The front of a tracked mower's frame needs a cross piece that carries bumper and lamps. Datum: x from the machine's middle, z above ground, in mm.

- It spans the 604 mm between two side plates. Two rails, 60 mm high with their tops at z 328, end against its rear face.
- Bumper: flat against the front face, with four M10 bolts, front to back, at x ±209 and ±253, z 303.
- Lamp hood: M10 bolts from above at x ±99, 20 mm behind the front face.
- Lamps: M6 bolts from below at x ±195, 20 mm behind the front face.
- All bolts pass right through and are fully tightened, so the part must not collapse under them.
- Worst load: the mower pushes a post with 2,000 N through the bumper.
- Outdoors, wet. 600 a year.

A box tube matches the rails' height and resists bending both ways: 60 x 40 x 2 mm S235, sawn to 604 mm, drilled in a jig and welded in.

The bumper lies flat against the tube, so a post at the middle pushes on the tube's middle. Taken as resting on the side plates, the tube bears 2,000 × 604 / 4 = 302 N m there, or about 61 MPa, a quarter of S235's yield. At the inner bumper bolts, 93 mm from the side plates, it is 1,000 × 93 = 93 N m, or about 24 MPa at the section weakened by the bolt holes.

Bolts would squeeze a hollow tube flat, so each hole is drilled for a welded-in sleeve: 16.2 mm for the M10 bolts and 10.2 mm for the M6. Upright and level sleeves share the inside of the tube. The lamp's 10 mm sleeve at x 195 and the bumper's 16 mm sleeve at x 209 pass with 1 mm between them.

Full tightening sets the sleeves' size and steel. An M10 bolt of class 8.8 presses with about 29 kN. On the 59 mm² of a 14 mm sleeve with an 11 mm bore that would be 490 MPa, where S235 yields at 235 and S355 at 355. The M10 sleeves are therefore 16 x 2.5 mm, and their 106 mm² bear about 270 MPa. The M6 sleeves, 10 mm with a 7 mm bore, get about 250 MPa. Both are too much for S235, so all sleeves are of S355.

The bumper is a hollow tube on the same bolts, so its designer is asked for 16 x 2.5 mm sleeves of S355 too.

CAD program (CadQuery, mm):

```python
"""Front member. The origin is the tube's middle, 298 mm above ground; the front is -y."""

import cadquery as cq

SIDES = (-1, 1)  # right, left
PLAY = 0.2
PLATE = 4
FRAME_X = 306
FRAME_TOP = 328
FRAME_IN = FRAME_X - PLATE
TUBE_WALL, TUBE_R = 2, 3
RAIL_H = 60
RAIL_Z = FRAME_TOP - RAIL_H / 2
MEMBER = 40
SLEEVE_D = {6: 10, 8: 12, 10: 16}  # by bolt size: welded-in tubes of S355, 10 x 1.5 mm for M6 and 16 x 2.5 mm for M10
HOOD_BOLT = 99
LAMP_X = 195
BUMPER_Z = 303
BUMPER_BOLTS = (-253, -209, 209, 253)


def bore(plane, spots, d, depth):
    """Round cutters of the given length, centred on the plane."""
    return cq.Workplane(plane).pushPoints(spots).circle(d / 2).extrude(depth / 2, both=True)


def box_tube(length, w, h):
    outer = cq.Workplane("XY").box(length, w, h).edges("|X").fillet(TUBE_R)
    inner = (
        cq.Workplane("XY")
        .box(length, w - 2 * TUBE_WALL, h - 2 * TUBE_WALL)
        .edges("|X")
        .fillet(TUBE_R - TUBE_WALL)
    )
    return outer.cut(inner)


member = (
    box_tube(2 * FRAME_IN, MEMBER, RAIL_H)
    .cut(bore("XZ", [(x, BUMPER_Z - RAIL_Z) for x in BUMPER_BOLTS], SLEEVE_D[10] + PLAY, MEMBER))
    .cut(bore("XY", [(s * HOOD_BOLT, 0) for s in SIDES], SLEEVE_D[10] + PLAY, RAIL_H))
    .cut(bore("XY", [(s * LAMP_X, 0) for s in SIDES], SLEEVE_D[6] + PLAY, RAIL_H))
)

result = member
```
